A robot turns on its base by more than a full circle, so a fixed stop can't limit it. This loose piece lies between base and turning column and lets the column stop at 186.2° either way.

- Base: a round core of 360 mm diameter with two lugs, at 90° and 270°. Each is 12° wide, reaches a radius of 195 mm and has 7 mm fillets at its root.
- Height: 25 mm between the base's ledge and the flange above.
- Column: two crash dampers at a radius of 234 mm. With the column at 0°, their noses face outward at +50° and −50°. Each nose is 14 mm across, centred 7 mm above the ledge.
- The column's damper carrier sweeps from a radius of 215 to 265 mm, between the noses.
- Force from a damper: up to 86 kN, once in a crash. Otherwise the piece moves freely.
- Grease and dust; 1,000 a year.

The piece is a ring with one tooth at 180°, 10° wide. A damper reaches the tooth after 125° of turning, so the ring must travel 61.2° more before it stops. Two slots in its bore, each 134.4° long, give that travel round the 12° lugs.

The rim has a radius of 213 mm, 2 mm inside the damper carrier, and only the tooth reaches out to 254 mm. The slots leave webs 17.3 mm wide. I estimate that they hold 89 kN at the tooth, a thin margin over 86, so a crash test must confirm it. The tooth's root, 37 mm wide, bends with 86 kN × 21 mm, or about 330 MPa. Structural steel would be near yield there, so the ring is tempered 42CrMo4.

It is laser-cut from 25 mm plate and ground on both faces to 24 mm, which leaves 1 mm of play in height. The bore has 0.7 mm of play a side. Rounded slot mouths clear the lugs' fillets.

CAD program (FreeCAD, mm):

```python
"""Drag ring. Ground on both sides, it lies free between a ledge of the base's core and the reducer's flange.
The dampers on the column's dog, their carrier, take its tooth along until its slots end at the base's lugs, so that A1, the column's axis, stops after more than a turn; its webs hold an estimated 89 kN on the tooth"""

import math
import FreeCAD as App
import Part
from FreeCAD import Vector


def polar(radius, *angles):
    return [Vector(radius * math.cos(math.radians(a)), radius * math.sin(math.radians(a)), 0) for a in angles]


OVERRUN = 1.2
A1_RANGE = 185
DRAG_THICK = 24
DRAG_BORE = 360
DRAG_LUG_R = 195
DRAG_R = 213
DRAG_TOOTH_R = 254
DRAG_LUG, DRAG_TOOTH, DOG_SPAN = 6, 5, 50  # half angles
DRAG_TRAVEL = A1_RANGE + OVERRUN - 180 + DOG_SPAN + DRAG_TOOTH


def arc(radius, start, middle, end):
    return Part.Arc(*polar(radius, start, middle, end)).toShape()


def radial(angle, start, end):
    return Part.makeLine(polar(start, angle)[0], polar(end, angle)[0])


def pad(edges, z, height):
    face = Part.Face(Part.Wire(edges))
    face.translate(Vector(0, 0, z))
    return face.extrude(Vector(0, 0, height))


def lugged(bore, lug_r, half, radius, z, height):
    """A round seat with two lugs, rounded at their roots."""
    edges = []
    for a in (90, 270):
        edges += [
            radial(a - half, bore / 2, lug_r),
            arc(lug_r, a - half, a, a + half),
            radial(a + half, lug_r, bore / 2),
            arc(bore / 2, a + half, a + 90, a + 180 - half),
        ]
    seat = pad(edges, z, height)
    roots = [e for e in seat.Edges if abs(math.hypot(e.CenterOfMass.x, e.CenterOfMass.y) - bore / 2) < 0.01]
    return seat.makeFillet(radius, roots)


ring = pad([
    arc(DRAG_R, 180 + DRAG_TOOTH, 360, 540 - DRAG_TOOTH),
    radial(180 - DRAG_TOOTH, DRAG_R, DRAG_TOOTH_R),
    arc(DRAG_TOOTH_R, 180 - DRAG_TOOTH, 180, 180 + DRAG_TOOTH),
    radial(180 + DRAG_TOOTH, DRAG_TOOTH_R, DRAG_R),
], 0, DRAG_THICK)
seat = lugged(DRAG_BORE + 1.4, DRAG_LUG_R + 0.7, DRAG_LUG + DRAG_TRAVEL, 7.5, -1, DRAG_THICK + 2)

result = ring.cut(seat)
Part.show(result)
```
